Cuttings leave a mower's steel deck through an opening in its rear wall, which must be screened against thrown stones yet let grass out. From the middle of the wall's lower edge, the opening reaches 195 mm to each side and 60 mm up. The wall is 3 mm thick and continues above the opening to 97 mm. Four 6.6 mm holes for M6 bolts go through it 79 mm up, at 60 and 180 mm to each side of the middle. Blade tips pass 71 mm inside the wall's outer face, about 10 mm up, at 96 m/s, and the screen must never reach them. At the lowest cut the wall's edge is 10 mm off the ground. Expect wet grass, grit and sun. One is fitted to each of 300 machines a year.

The screen has to yield to grass and swing back, so I use 5 mm natural rubber, cut on a steel-rule die. The outline is flat and simple, and the die is cheap enough for 300 a year.

It is 410 mm wide, which laps the opening by 10 mm at each end. It hangs 3 mm below the wall's edge and reaches 35 mm above the opening, where four 6.6 mm holes take bolts through the wall. Four slits, 5 mm wide, divide the lower part into five flaps, so a clump lifts one or two and the rest stay shut.

The slits stop at the opening's top edge. A flap can therefore fold inward only from there, with a free length of 63 mm, and falls short of the blade tips at 71 mm.

The model, in CadQuery:

```python
"""Rear flap. Hangs over the discharge opening.

X runs across from the middle and Y up, with the wall's lower edge at Y = 75; the face at Z = 5 lies against the wall.
"""

import cadquery as cq

CLEAR = {3: 3.4, 4: 4.5, 5: 5.5, 6: 6.6, 8: 9, 10: 11, 16: 17}  # ISO 273 clearance holes
CHUTE_HALF = 195
CHUTE_Z = 135
SKIRT_Z = (72, 213)
SKIRT_T = 5
SKIRT_SLIT_W = 5
REAR_FLAPS, FLAP_TOP, FLAP_BOLTS = 5, 170, [(y, 154) for y in (-180, -60, 60, 180)]  # each bolt's X and Y

half = CHUTE_HALF + 10

result = (
    cq.Workplane("XY", origin=(0, SKIRT_Z[0], 0))
    .box(2 * half, FLAP_TOP - SKIRT_Z[0], SKIRT_T, centered=(True, False, False))
    .faces(">Z")
    .workplane(origin=(0, SKIRT_Z[0], 0))
    .rarray(2 * half / REAR_FLAPS, 1, REAR_FLAPS - 1, 1)
    .rect(SKIRT_SLIT_W, 2 * (CHUTE_Z - SKIRT_Z[0]))
    .cutThruAll()
    .faces(">Z")
    .workplane(origin=(0, 0, 0))
    .pushPoints(FLAP_BOLTS)
    .hole(CLEAR[6])
)
```
